In a prosthetic ankle this piece passes the load from a swinging pin to a piston that runs straight. The pin is hardened, 9.97 mm in diameter, and crosses a slot 17 mm wide; in the slot hangs a steel yoke, 16 mm thick, with a ground window 13.2 mm high along the piston's axis and 14.8 mm long across it, its corners rounded to 2.5 mm. As the ankle tilts through 26° the piece turns on the pin by as much and shifts 1.3 mm along the window. The force along the piston's axis is 8.8 kN at the rated moment and 12.5 kN when the lock yields in a stumble, water may reach it, and 1,500 are needed a year.

The motion is a turn plus a short slide, so one block can do both: round inside, flat outside. I mill it from phosphor bronze, which runs on steel with little lubrication. Outline and bore are cut in one set-up, so that the walls come out even.

The block is 13.17 mm square with 2.5 mm corners, 0.03 mm less than the window's height. The window's 14.8 mm leaves 1.6 mm of way for the 1.3 mm shift. The bore is 10 mm and leaves walls of 1.6 mm at their thinnest.

It is 16.8 mm long, almost the full slot, with 0.1 mm at each side. At 8.8 kN the pin presses with 54 MPa and the flats, 8.2 × 16 mm, with 67 MPa. A stumble raises the flats to 96 MPa. Yoke, pin and slot walls shut it in, so it needs no fixing. All end edges are chamfered 0.3 mm.

The part in FreeCAD (millimetres):

```python
"""Link bush."""

import FreeCAD as App
import Part
from FreeCAD import Vector

BLOCK_AF = 13.2
BLOCK_R = 2.5
SIDE_PLAY = 0.1
PIN_D = 10
PIN_PLAY = 0.03
PIN_LEAD = 0.3
LINK_SLOT_W = 17

side = BLOCK_AF - PIN_PLAY
half_length = LINK_SLOT_W / 2 - SIDE_PLAY

bush = Part.makeBox(side, side, 2 * half_length, Vector(-side / 2, -side / 2, -half_length))
corners = [e for e in bush.Edges if abs(e.CenterOfMass.z) < 1e-6]
bush = bush.makeFillet(BLOCK_R, corners)

bush = bush.cut(Part.makeCylinder(PIN_D / 2, 2 * half_length + 2, Vector(0, 0, -half_length - 1)))

end_edges = [e for e in bush.Edges if abs(abs(e.CenterOfMass.z) - half_length) < 1e-6]
bush = bush.makeChamfer(PIN_LEAD, end_edges)

result = bush
Part.show(result)
```
